The top of a drilling bench carries a loose work plate and takes the drills' thrust down into a steel frame.

Datum: middle of the front edge; x to the right, y to the rear, in mm.
- Frame rails lie under y 280 to 330 and 685 to 735, and under x ±879.6 (50 wide).
- Steel pads 50 x 150 and 25.4 high come up at (±879.6, 644.4). Columns bolt to them by feet 70 x 160, which must not bear on the top.
- M8 countersunk bolts into the frame: (±879.6, 320).
- Toggle clamps at (-913, 360) and (913, 450), each with four M6 screws at ±20, ±17; 2 kN clamping.
- Screws from below, 5 mm: x -570, -514, 594 and 650 at y 102; (-869, 186) and (-869, 230).
- Edge trim: 4 mm wood screws at x -778, -313, 47 and 497, y 25.
- Thrust: six drills at y 530, 1,990 N each, as close as 168 apart.
- Oil and chips; 10 a year.

Plywood 25 mm thick lies only 0.4 mm below the pads, and a sheet sold as 25 mm may be 0.9 mm thicker: left whole, it would then stand 0.5 mm above the pads and carry the columns' feet. So the top face is milled down to leave 24 mm of thickness over 80 x 170 mm round each window. That keeps it 1.4 mm below the feet, with 5 mm to spare round each, and the columns clamp steel to steel. Two windows, 56 x 156 mm, leave 3 mm round each pad.

Between the rails the span is 355 mm. Drills 168 mm apart load it with 11.8 N/mm, which makes about 1,030 N mm per mm of length. If the plywood carried that alone it would see 1,030 / (25² / 6) = 10 MPa, which is modest for plywood. It does sag by about a millimetre, which a steel plate would avoid at far more weight.

The sheet is 1,940 x 762 mm, enough to reach past the clamps and both windows. A router cuts the outline, windows and holes, and mills round the windows to a height set from its table, not from the sheet's top face. The sheet is then turned over for the recesses in its underside. The clamps' M6 threads are pronged nuts let into 1.5 mm recesses from below, because wood threads would not last under 2 kN. Varnish keeps oil out.

The part in build123d (millimetres):

```python
"""Bench top. x = 0 is its middle, y = 0 lies 600 mm behind its front edge, and z = 0 is its underside."""

import math
from typing import NamedTuple
from build123d import *

PZ = (0, 0, 1)
NZ = (0, 0, -1)
PITCH = {3: 0.5, 4: 0.7, 5: 0.8, 6: 1.0, 8: 1.25, 10: 1.5, 12: 1.75, 9.73: 0.907}
TAP_DRILL = {3: 2.5, 4: 3.3, 5: 4.2, 6: 5.0, 8: 6.8, 10: 8.5, 12: 10.2, 9.73: 8.8}
CLEAR = {3: 3.4, 4: 4.5, 5: 5.5, 6: 6.6, 8: 9.0, 10: 11.0, 12: 13.5}
DRILL_POINT = 140
BENCH_H = 867  # height above the floor
TOP_L, TOP_T, TOP_FRONT, TOP_BACK, TOP_R = 1940, 25, -600, 162, 12
RAIL_W = 50
NOSING_X = 762
NOSING_T = 3
NOSING_SCREWS, NOSING_SCREW_Y = (265, 715, 1075, 1540), 28
PLATE_FRONT = -462
LOCATOR_XS = (-542, 622)
LOCATOR_W = 72
LOCATOR_SCREW = 28
TOGGLE_X = 913
TOGGLE_YS = (-240, -150)
TOGGLE_SCREWS = [(x, y) for x in (-20, 20) for y in (-17, 17)]
TEE_NUT_D = 7.5
TEE_FLANGE = 19
TEE_FLANGE_T = 1.5
STATION_X = -869
STATION_Y = -392
STATION_SCREW = 22
BEAM_L = 1810
BEAM_BACK = 19
UP_SQ = 50.8
UP_X, UP_Y = (BEAM_L - UP_SQ) / 2, BEAM_BACK + UP_SQ / 2
UP_PAD_L = 150
UP_PAD_GAP = 3
UP_WINDOW_R = 6.5
UP_RECESS_W, UP_RECESS_L, UP_RECESS_Z = 80, 170, 24  # milled round each window; z is the thickness left, whatever the sheet's own
TOP_BOLT_Y = -280


class Holes(NamedTuple):
    """Like holes, drilled from the points `at` in the direction `along`. kind: drill, tap, ream, flat (a counterbore) or sink (90 degrees)."""

    kind: str
    d: float
    depth: float
    along: tuple
    at: list
    through: bool = False

    @property
    def pilot(self):
        """Diameter and full depth of the drilled hole."""
        if self.kind == "tap":
            return TAP_DRILL[self.d], self.depth + (0 if self.through else 2 * PITCH[self.d])
        if self.kind == "ream":
            return round(self.d - 0.2, 1), self.depth + (0 if self.through else 1)
        return self.d, self.depth


def revolved(outline):
    """The solid that an outline of (diameter, z) sweeps about z."""
    return Solid.revolve(Face(Wire.make_polygon([(d / 2, 0, z) for d, z in outline])), 360, Axis.Z)


def hole_outline(h):
    if h.kind == "sink":
        return [(0, 0), (h.d, 0), (0, h.d / 2)]
    pilot, deep = h.pilot
    mouth = [(0, 0), (h.d + 0.6, 0), (h.d, 0.3)] if h.kind in ("tap", "ream") else [(0, 0), (h.d, 0)]
    if h.through or h.kind == "flat":
        return [*mouth, (h.d, h.depth), (0, h.depth)]
    step = [(pilot, h.depth), (pilot, deep)] if pilot != h.d else []
    return [*mouth, (h.d, h.depth), *step, (0, deep + pilot / 2 / math.tan(math.radians(DRILL_POINT / 2)))]


def facing(at, along):
    """A place at `at` whose z points along `along`."""
    return Plane(origin=at, z_dir=along).location


def drill(*sets):
    for h in sets:
        with Locations(*[facing(p, h.along) for p in h.at]):
            add(revolved(hole_outline(h)), mode=Mode.SUBTRACT)


def countersunk(size, depth, along, at, sunk=0):
    """Through holes for ISO 10642 screws, whose heads lie `sunk` below the face."""
    return [Holes("drill", CLEAR[size], depth, along, at, True), Holes("sink", 2.24 * size + 2 * sunk, 0, along, at)]


def cut_holes(d, t, spots):
    """Plain holes through a sheet that lies on z = 0."""
    return Holes("drill", d, t, NZ, [(x, y, t) for x, y in spots], True)


TOP_BOLTS = [(x, TOP_BOLT_Y) for x in (-UP_X, UP_X)]
TOGGLES = [Location((-TOGGLE_X, TOGGLE_YS[0], BENCH_H), (0, 0, 180)), Location((TOGGLE_X, TOGGLE_YS[1], BENCH_H))]
TOGGLE_SPOTS = [(t.position.X + x, t.position.Y + y) for t in TOGGLES for x, y in TOGGLE_SCREWS]
LOCATOR_Y = PLATE_FRONT - LOCATOR_W / 2
LOCATOR_SPOTS = [(x + dx, LOCATOR_Y) for x in LOCATOR_XS for dx in (-LOCATOR_SCREW, LOCATOR_SCREW)]
STATION_SPOTS = [(STATION_X, STATION_Y + y) for y in (-STATION_SCREW, STATION_SCREW)]
NOSING_SPOTS = [(NOSING_X - x, TOP_FRONT - NOSING_T + NOSING_SCREW_Y) for x in NOSING_SCREWS]
TOP_HOLES = [
    *countersunk(8, TOP_T, NZ, [(x, y, TOP_T) for x, y in TOP_BOLTS]),
    cut_holes(CLEAR[5], TOP_T, LOCATOR_SPOTS + STATION_SPOTS),
    Holes("drill", 3, 19, NZ, [(x, y, TOP_T) for x, y in NOSING_SPOTS]),
    cut_holes(TEE_NUT_D, TOP_T, TOGGLE_SPOTS),
    Holes("sink", 10, 0, PZ, [(x, y, 0) for x, y in LOCATOR_SPOTS]),
]
TEE_RECESSES = Holes("flat", TEE_FLANGE + 1, TEE_FLANGE_T, PZ, [(x, y, 0) for x, y in TOGGLE_SPOTS])


def pad_windows():
    """Where the uprights' pads come up through the bench top."""
    with BuildSketch(mode=Mode.PRIVATE) as windows:
        with Locations((-UP_X, UP_Y), (UP_X, UP_Y)):
            RectangleRounded(RAIL_W + 2 * UP_PAD_GAP, UP_PAD_L + 2 * UP_PAD_GAP, UP_WINDOW_R)
    return windows.sketch


def foot_recesses():
    """Where the top face is milled down, so that the uprights' feet bear on their pads alone."""
    with BuildSketch(Plane.XY.offset(UP_RECESS_Z), mode=Mode.PRIVATE) as recesses:
        with Locations((-UP_X, UP_Y), (UP_X, UP_Y)):
            RectangleRounded(UP_RECESS_W, UP_RECESS_L, UP_WINDOW_R)
    return recesses.sketch


with BuildPart() as top:
    with BuildSketch():
        with Locations((0, (TOP_FRONT + TOP_BACK) / 2)):
            RectangleRounded(TOP_L, TOP_BACK - TOP_FRONT, TOP_R)
    extrude(amount=TOP_T)
    extrude(pad_windows(), amount=TOP_T, mode=Mode.SUBTRACT)
    extrude(foot_recesses(), amount=TOP_T - UP_RECESS_Z, mode=Mode.SUBTRACT)
    drill(*TOP_HOLES, TEE_RECESSES)

result = top.part
```
